- Carries a robot arm's platform above the hull, and leads pass up through it.
- Datum: centre of its foot; x right, y forward, z up.
- Below: a 10 mm bed with four 9 mm holes at (±33, ±18), two 5 mm dowel holes at (±33, 0) and a 30 mm lead opening in the middle.
- Above, at z = 76: an 8 mm platform floor with the same four holes, dowel holes at (±36, 0) and a 30 mm opening.
- An M12 × 1 panel socket with a 9 mm neck enters from the rear at x = -6, z = 50. Its lead turns up inside.
- A lid that must come off ends at y = -49.
- Load: 250 N m of overturning in any direction, when the arm's brake slips in a bump.
- Outdoors, rain and mud. 50 a year.

The overturning moment has to pass through two screw patterns 76 mm apart, with an open middle for leads. A 90 × 60 mm block of 6061 with a 48 × 44 mm window does that. It is milled to its middle from each end, so the cutter reaches only 38 mm, and the window's 12 mm corners allow a stout one.

The side walls are 21 mm thick, to hold M8 threads 17 mm deep at the foot and 19 at the top. Front and rear are 8 mm, which the socket's neck passes. Fore and aft, the weaker way, 250 N m gives about 6 MPa in the walls and 2.5 kN in each rear screw.

Two 5 mm dowels at each end set the position. Their spacing differs, 66 and 72 mm, so the block goes on only one way up. It ends 19 mm short of the lid.

The part in build123d (millimetres):

```python
"""Riser, drawn where it stands in the robot: the centre of its foot, the brief's datum, is at (0, 265, 200)."""

import math
from typing import NamedTuple
from build123d import *

BAY_Z = 200
BED_T = 10
PLATFORM = (186, 148, 62)
PLATFORM_Z = 338
RISER, RISER_Y = (90, 60), 265
RISER_TOP = PLATFORM_Z - PLATFORM[2]
THREAD = {2.5: (0.45, 2.9, 4.5), 3: (0.5, 3.4, 5.5), 4: (0.7, 4.5, 7), 5: (0.8, 5.5, 8.5), 6: (1, 6.6, 10), 8: (1.25, 9, 13)}
UP = (Align.CENTER, Align.CENTER, Align.MIN)
CUT, HERE = Mode.SUBTRACT, Location()
X, Y, Z = Vector(1, 0, 0), Vector(0, 1, 0), Vector(0, 0, 1)
SIDES = (1, -1)


def site(point, z_dir=Z, x_dir=None):
    """A place whose z points along z_dir."""
    return Location(Plane(origin=point, z_dir=z_dir, x_dir=x_dir or (Y if abs(Vector(z_dir).X) > 0.9 else X)))


def corners(a, b):
    return [(i * a, j * b) for i in SIDES for j in SIDES]


def outline(*points):
    """A face through (x, y), with a radius as a third number: positive rounds that corner, negative chamfers it."""
    with BuildSketch(mode=Mode.PRIVATE) as sketch:
        with BuildLine():
            Polyline(*[p[:2] for p in points], close=True)
        make_face()
        for p in points:
            if len(p) > 2:
                corner = sketch.vertices().sort_by_distance(p[:2])[0]
                fillet(corner, p[2]) if p[2] > 0 else chamfer(corner, -p[2])
    face = sketch.face()
    return face if face.normal_at().Z > 0 else -face


def rod(d, z0, z1, mode=Mode.ADD):
    with Locations((0, 0, z0)):
        Cylinder(d / 2, z1 - z0, align=UP, mode=mode)


def rounded(w, d, r):
    return outline(*[(i * w / 2, j * d / 2, r) for i, j in ((1, 1), (-1, 1), (-1, -1), (1, -1))])


def rounded_block(w, d, r, z0, z1, at=(0, 0), mode=Mode.ADD):
    extrude(Pos(*at, z0) * rounded(w, d, r), z1 - z0, dir=Z, mode=mode)


class Screws(NamedTuple):
    """A set of like screws. Each site lies where the held piece meets the tapped one, its z toward the head."""
    kind: str
    d: float
    length: float
    grip: float
    sites: list
    sink: float = 0  # counterbore above the head's seat
    through: float = 0  # wall that is tapped right through
    curved: float = 0  # how far the holes run on where the faces are round
    play: float = 0  # added to the clearance hole

    def places(self, frame):
        return Locations(*[frame * s for s in self.sites])

    def clear(self, frame=HERE):
        _, hole, head = THREAD[self.d]
        with self.places(frame):
            rod(hole + self.play, -self.curved, self.grip + 0.5 * (self.kind == "flat"), CUT)
            if self.sink:
                rod(math.ceil(head + 0.5 + self.play), self.grip, self.grip + self.sink, CUT)
            if self.kind == "flat":
                depth = (2.24 * self.d - hole) / 2
                with Locations((0, 0, self.grip - depth)):
                    Cone(hole / 2, hole / 2 + depth + 0.3, depth + 0.3, align=UP, mode=CUT)

    @property
    def depth(self):
        """Of the thread: it runs on a pitch and a half past the screw's tip."""
        return self.through or round(self.length - self.grip + 1.5 * THREAD[self.d][0] + 0.05, 1)

    def tap(self, frame=HERE):
        pitch, depth = THREAD[self.d][0], self.depth
        with self.places(frame):
            rod(self.d, -depth, self.curved, CUT)
            if not self.through:
                rod(round(self.d - pitch, 2), -depth - 2 * pitch, -depth, CUT)

    def threads(self, frame=HERE):
        return [{"male": False, "d": self.d, "pitch": THREAD[self.d][0], "from": tuple((frame * s).position), "to": tuple((frame * s * Pos(0, 0, -self.depth)).position)} for s in self.sites]


def dowel_holes(sites, z0, z1, frame=HERE, play=0):
    with Locations(*[frame * at for at in sites]):
        rod(HULL_DOWEL[0] + play, z0, z1, CUT)


HULL_DOWEL = (5, 10)
RISER_HOLES = [(x, RISER_Y + y) for x, y in corners(33, 18)]
RISER_FOOT_SCREWS = Screws("cap", 8, 25, BED_T, [site((*p, BAY_Z), -Z) for p in RISER_HOLES])
RISER_TOP_SCREWS = Screws("cap", 8, 25, 8, [site((*p, RISER_TOP)) for p in RISER_HOLES])
RISER_DOWELS = [Pos(x, RISER_Y, BAY_Z) * Rot(180, 0, 0) for x in (-33, 33)], [Pos(x, RISER_Y, RISER_TOP) for x in (-36, 36)]  # foot, top: they differ, so it goes on one way up
RISER_SOCKET = site((-6, RISER_Y - RISER[1] / 2, 250), -Y)

with BuildPart() as riser:
    rounded_block(*RISER, 8, BAY_Z, RISER_TOP, (0, RISER_Y))
    rounded_block(48, 44, 12, BAY_Z, RISER_TOP, (0, RISER_Y), CUT)
    RISER_FOOT_SCREWS.tap()
    RISER_TOP_SCREWS.tap()
    dowel_holes(sum(RISER_DOWELS, []), -HULL_DOWEL[1] / 2 - 1, 0)
    with Locations(RISER_SOCKET):
        rod(12, -10, 0, CUT)  # M12 x 1 panel socket

result = riser.part
```
